Design the replaceable wear piece under the tail of a racing quadcopter, which drags over grass and gravel on landing. It is held flat against the bottom plate by two M3 screws 19.2 mm apart that also carry posts above.

Behind the line through these screws the bottom plate runs on for 5.8 mm, and beside them it is about 26 mm wide. A window in the plate ends on the centre line 1.8 mm ahead of the screw line and should stay open. The ground lies 5.5 mm below the plate, and the screw heads take 1.65 mm of that. The piece is threaded over upright screws at assembly. Yearly need: 5,000.

Only the edge behind and beside the screws needs guarding, so this is a short strip about 29 mm wide. It ends 7 mm behind the screw line, 1.2 mm beyond the bottom plate, and so takes the knock first. Its front edge is drawn back in the middle to keep the window open.

At 2 mm thick it leaves 5.5 − 2 − 1.65 = 1.85 mm below the screw heads.

The strip is routed from phenolic laminate for proving, with carbon-epoxy for flight frames. Rims are chamfered 0.4 mm. The two 3.2 mm holes are opened by 0.3 mm underneath, so the piece drops over its screws.

CAD program (build123d, mm):

```python
"""Tail doubler. The screw line lies at y = 86, the tail points to +y, and the underside is on z = 0."""

from build123d import *

DOUBLER_T = 2
EDGE_BREAK = 0.4
TAIL_POST = (9.6, 86)
M3_HOLE = 3.2
LEAD_IN = 0.3  # on the holes that are lowered over a screw
SINK_ANGLE = 90
TAIL_DOUBLER = [(0, 84.4, 10), (5.3, 83.6, 1.5), (7.8, 80.4, 1.5), (14.8, 82.5, 1.2), (13.5, 90.8, 1.5), (7.6, 93.4, 1.5), (4.8, 89.6, 2),
                (0, 88.8, 15)]  # rear edge


def both_sides(points):
    return [(side * x, y) for x, y in points for side in (1, -1)]


def from_below(x, y, z):
    return Location((x, y, z), (180, 0, 0))


def mirrored(corners):
    return [(-x, y, r) for x, y, r in reversed(corners)]


def symmetric(half):
    """The whole outline from its +x half."""
    return half + [c for c in mirrored(half) if c[0]]


def profile(corners):
    """The face of the polygon through the corners, each rounded to its radius."""
    with BuildSketch(mode=Mode.PRIVATE) as sketch:
        with BuildLine():
            FilletPolyline(*[c[:2] for c in corners], radius=[c[2] for c in corners], close=True)
        make_face()
    face = sketch.face()
    return face if face.normal_at().Z > 0 else -face


def both_rims(plate):
    levels = plate.edges().group_by(Axis.Z)
    return levels[0] + levels[-1]


def lead_in_holes(points, d):
    """Screw holes through a plate that lies on z = 0, chamfered on its underside."""
    with Locations([from_below(x, y, 0) for x, y in points]):
        CounterSinkHole(d / 2, d / 2 + LEAD_IN, counter_sink_angle=SINK_ANGLE)


TAIL_POSTS = both_sides([TAIL_POST])

with BuildPart() as doubler:
    extrude(profile(symmetric(TAIL_DOUBLER)), DOUBLER_T)
    chamfer(both_rims(doubler), EDGE_BREAK)
    lead_in_holes(TAIL_POSTS, M3_HOLE)

result = doubler.part
```
